This panel closes the front of a wet brush head, carries its spray bar and lets the jets out.

Datum: head's middle (x), front face (y, to the rear), 5 mm below the tread cleats (z).
- Head: 500 mm wide. Above z 134 the panel must fit between side plates 492 mm apart.
- Frame: M4 threads at x ±237, z 26, 51 and 76.
- Wiper strip behind: M4 screws at x 0, ±97 and ±194, z 20.
- Spray bar: above z 137, on a pad 60 mm wide and 1.5 mm thick, two M4 threads in its underside at x ±20, y 25.5.
- Nozzles: hang from the bar at x ±116, y 19, and are 16.2 mm across. Jets start at z 120.5 and point forward, 35° down, in 70° fans that can be aimed sideways.
- Top cover: front face at y 32.
- Lowest edge: z 12 or higher.
- Tug on the bar's hose: 50 N any way, at z 195. 300 a year.

One sheet of 1.5 mm 304, laser-cut and bent once, makes both the front and the ledge for the bar. The ledge is at z 137 and 31.7 mm deep, just short of the cover. It is 491 mm wide, to drop between the side plates, while the front keeps the full 500 mm.

A jet falls 19 × tan 35° = 13 mm before it reaches the front, so it passes at z 107. The slots span z 100 to 130. At 122 mm long they leave room to aim the fans.

A neck 18 mm wide runs from each slot up into the ledge and gives the nozzle 0.9 mm on each side. It stops 3.7 mm short of the ledge's rear edge, which stays in one piece.

The bar's pad loads 60 mm of the ledge. That width alone has a section of 60 × 1.5² / 6 = 22.5 mm³. A 50 N tug at z 195 acts 58 mm above it: 50 × 58 / 22.5 mm³ = 129 MPa. Between the slots the front is 110 mm wide, which gives 41 mm³, and the slots' foot is 95 mm below the tug: 50 × 95 / 41 mm³ = 116 MPa. 304 yields at about 210 MPa, so neither section stays bent.

The model, in CadQuery:

```python
"""Front panel."""

import cadquery as cq

HEAD_HALF = 250
HEAD_FOOT = 12
LEDGE_Y, LEDGE_TOP = 32, 137
SIDE_T = 4
FRONT_T = 1.5
SLOT_X, SLOT_Z, SLOT, NECK_W = 116, 115, (122, 30), 18
FRONT_SCREWS = [(x, z) for x in (-237, 237) for z in (26, 51, 76)]
STRIP_X = (-194, -97, 0, 97, 194)
STRIP_Z = 20
MANIFOLD_Y = 19
MANIFOLD_SCREWS = [(-20, 25.5), (20, 25.5)]
CLEAR = {3: 3.4, 4: 4.5, 5: 5.5, 6: 6.6, 8: 9}
HEAD_IN = HEAD_HALF - SIDE_T

# the folded sheet, bent on an inner radius of its thickness
panel = (
    cq.Workplane("YZ")
    .moveTo(LEDGE_Y - 0.3, LEDGE_TOP)
    .lineTo(2 * FRONT_T, LEDGE_TOP)
    .tangentArcPoint((0, LEDGE_TOP - 2 * FRONT_T), relative=False)
    .lineTo(0, HEAD_FOOT)
    .lineTo(FRONT_T, HEAD_FOOT)
    .lineTo(FRONT_T, LEDGE_TOP - 2 * FRONT_T)
    .tangentArcPoint((2 * FRONT_T, LEDGE_TOP - FRONT_T), relative=False)
    .lineTo(LEDGE_Y - 0.3, LEDGE_TOP - FRONT_T)
    .close()
    .extrude(HEAD_IN - 0.5, both=True)
)

# the front face runs wider than the ledge
front = cq.Workplane("XY", origin=(0, 0, HEAD_FOOT)).box(
    2 * HEAD_HALF, FRONT_T, LEDGE_TOP - 2 * FRONT_T - 1 - HEAD_FOOT, centered=(True, False, False)
)
panel = panel.union(front)

panel = (
    panel.copyWorkplane(cq.Workplane("XZ"))
    .pushPoints([(-SLOT_X, SLOT_Z), (SLOT_X, SLOT_Z)])
    .slot2D(*SLOT)
    .cutBlind(-FRONT_T)
    .copyWorkplane(cq.Workplane("XZ"))
    .pushPoints(FRONT_SCREWS + [(x, STRIP_Z) for x in STRIP_X])
    .circle(CLEAR[4] / 2)
    .cutBlind(-FRONT_T)
)

# necks for the nozzles
panel = (
    panel.copyWorkplane(cq.Workplane("XY", origin=(0, 0, SLOT_Z)))
    .pushPoints([(-SLOT_X, 0), (SLOT_X, 0)])
    .slot2D(2 * MANIFOLD_Y + NECK_W, NECK_W, 90)
    .cutBlind(30)
)

panel = (
    panel.copyWorkplane(cq.Workplane("XY", origin=(0, 0, LEDGE_TOP)))
    .pushPoints(MANIFOLD_SCREWS)
    .hole(CLEAR[4], 8)
)

result = panel
```
